This belt closes the lengthwise slot of a 25 mm air cylinder from inside, while a carriage runs through it.
- Heights from the bore axis: the slot is 10 mm wide where it leaves the bore, narrows on 55° slopes to a 6 mm throat at 14.3, and opens from 15.1 over 45° ledges to 7 mm. A dust band lies at 17.5.
- Complete the bore's circle. Hold 0.8 MPa, 1.2 at proof, up to 60 °C, and stay up without air.
- The carriage pulls the belt down 7 mm: 12° slopes, 35 mm bends, corners of the dip 19.7 mm either side of its middle. Draw it 32 mm left of the barrel's middle.
- M3 screws hold each end at 189 and 198 mm from the middle; tension must be adjustable. Room ends at 211 mm.
- 2,000 a year.

The section is constant and the belt must bend at every stroke, so it is a straight polyurethane extrusion, cut to about 411 mm, which the dip shortens to 410, and slotted.

The underside follows the 12.5 mm bore radius. Air presses the lips onto the 55° slopes. They run out to a 0.05 mm feather at the bore but are 2.2 mm thick at the throat, too thick to fold through it.

A 3.2 mm core stands in the middle of the throat. Beside it stand two hooks 0.4 mm thick, each behind a 0.9 mm slit. They bend inwards to pass the throat, then catch 0.25 mm over each ledge and carry the belt without air.

The belt is 3.1 mm thick in the middle, but the lips' edges hang 1 mm lower. It so stands 4.1 mm tall, and a 35 mm bend strains its skin by about 2.1/35, or 6%. The four end slots are 3.4 by 6.4 mm, which gives 3 mm of adjustment for tension.

The model, in FreeCAD:

```python
"""Seal belt. A straight extrusion, as the carriage bows it."""

import FreeCAD as App
import Part
from FreeCAD import Vector
from math import cos, radians, sqrt, tan

BORE = 25
TABLE_AT = -32  # from mid stroke
M3_CLEAR = 3.4
BARREL_LENGTH = 364
BELT_WIDTH, SEAT_ANGLE, THROAT_WIDTH, THROAT_TOP = 10, 55, 6, 15.1  # a steep seat, so that the lips are too thick at their roots to fold into the throat
BELT_FEATHER = 0.05  # the lips' edges, drawn free, into the bore that they lie on
CORE_WIDTH, BELT_TOP = 3.2, 15.6
HOOK_ROOT, HOOK_THICKNESS, HOOK_PLAY, HOOK_CATCH = 13.9, 0.4, 0.1, 0.25
BELT_LENGTH, BELT_SLOT = 410, 6.4  # its tension is set in the slots
BELT_FLAT, BELT_RADIUS, BELT_ANGLE, BELT_DIP = 16, 35, 12, 7
BELT_EDGE = sqrt(BORE ** 2 - BELT_WIDTH ** 2) / 2
BELT_SEAT = BELT_EDGE + (BELT_WIDTH - THROAT_WIDTH) / 2 * tan(radians(SEAT_ANGLE))
BAND_SCREW_X = -7
BELT_SCREW_X = -16
SIDES = (-1, 1)


def both_sides(points):
    """The right half of an outline, and its mirror image."""
    return points + [(-y, z) for y, z in reversed(points)]


def bow_corners(length, flat, radius, angle, rise):
    """The corners (x, z) of a band that leaves its seat by rise where the table stands."""
    near = flat + radius * tan(radians(angle / 2))
    far = near + abs(rise) / tan(radians(angle))
    return [(-length / 2, 0), (TABLE_AT - far, 0), (TABLE_AT - near, rise), (TABLE_AT + near, rise), (TABLE_AT + far, 0), (length / 2, 0)]


def bow(length, flat, radius, angle, rise):
    """The line of such a band. The bow is elastic, and travels with the table."""
    corners = [Vector(x, 0, z) for x, z in bow_corners(length, flat, radius, angle, rise)]
    setback = radius * tan(radians(angle / 2))
    to_arc = radius / cos(radians(angle / 2)) - radius
    edges = []
    start = corners[0]
    for before, corner, after in zip(corners, corners[1:], corners[2:]):
        back = (before - corner).normalize()
        ahead = (after - corner).normalize()
        inward = (back + ahead).normalize()
        arc_start, arc_end = corner + back * setback, corner + ahead * setback
        edges.append(Part.LineSegment(start, arc_start).toShape())
        edges.append(Part.Arc(arc_start, corner + inward * to_arc, arc_end).toShape())
        start = arc_end
    edges.append(Part.LineSegment(start, corners[-1]).toShape())
    return Part.Wire(edges)


def belt_section(x):
    """About the bore's crown. The underside completes the bore, air presses the feathered lips on their seat, the core stands in
    the throat, and two hooks, which bend into their slits to pass it, hold the belt up without air."""
    leg, barb = THROAT_WIDTH / 2 - HOOK_PLAY, THROAT_WIDTH / 2 + HOOK_CATCH
    slit = leg - HOOK_THICKNESS - CORE_WIDTH / 2
    core, hook = CORE_WIDTH / 2, leg - HOOK_THICKNESS
    slit_end = HOOK_ROOT + slit / 2

    def at(y, z):
        return Vector(x, y, z - BORE / 2)

    points = [at(y, z) for y, z in both_sides([
        (BELT_WIDTH / 2, BELT_EDGE), (BELT_WIDTH / 2, BELT_EDGE + BELT_FEATHER), (leg, BELT_SEAT + HOOK_PLAY * tan(radians(SEAT_ANGLE))),
        (leg, THROAT_TOP - HOOK_PLAY), (barb, THROAT_TOP + HOOK_CATCH), (leg, BELT_TOP),
        (hook, BELT_TOP), (hook, slit_end), (core, slit_end), (core, BELT_TOP)])]
    right_slit = Part.Arc(points[7], at((core + hook) / 2, HOOK_ROOT), points[8]).toShape()
    left_slit = Part.Arc(points[11], at(-(core + hook) / 2, HOOK_ROOT), points[12]).toShape()
    underside = Part.Arc(points[-1], at(0, BORE / 2), points[0]).toShape()
    return Part.Wire(Part.makePolygon(points[:8]).Edges + [right_slit]
                     + Part.makePolygon(points[8:12]).Edges + [left_slit]
                     + Part.makePolygon(points[12:]).Edges + [underside])


def belt_slots(taken_up=0):
    """Their places along the belt; they lie further out by what the bow takes up when it is straight."""
    return [s * (BARREL_LENGTH / 2 - x + taken_up / 2) for s in SIDES for x in (BAND_SCREW_X, BELT_SCREW_X)]


def slot_cutter(x):
    """A slot along the belt, centred on x, through its whole thickness."""
    r, z = M3_CLEAR / 2, -BELT_DIP
    half = BELT_SLOT / 2 - r
    a, b = Vector(x - half, -r, z), Vector(x + half, -r, z)
    c, d = Vector(x + half, r, z), Vector(x - half, r, z)
    wire = Part.Wire([
        Part.LineSegment(a, b).toShape(),
        Part.Arc(b, Vector(x + half + r, 0, z), c).toShape(),
        Part.LineSegment(c, d).toShape(),
        Part.Arc(d, Vector(x - half - r, 0, z), a).toShape(),
    ])
    return Part.Face(wire).extrude(Vector(0, 0, 2 * BELT_DIP))


line = bow(BELT_LENGTH, BELT_FLAT, BELT_RADIUS, BELT_ANGLE, -BELT_DIP)
slots = belt_slots()

belt = line.makePipeShell([belt_section(-BELT_LENGTH / 2)], True, False).removeSplitter()
belt = belt.cut([slot_cutter(x) for x in slots])

result = belt
Part.show(result)
```
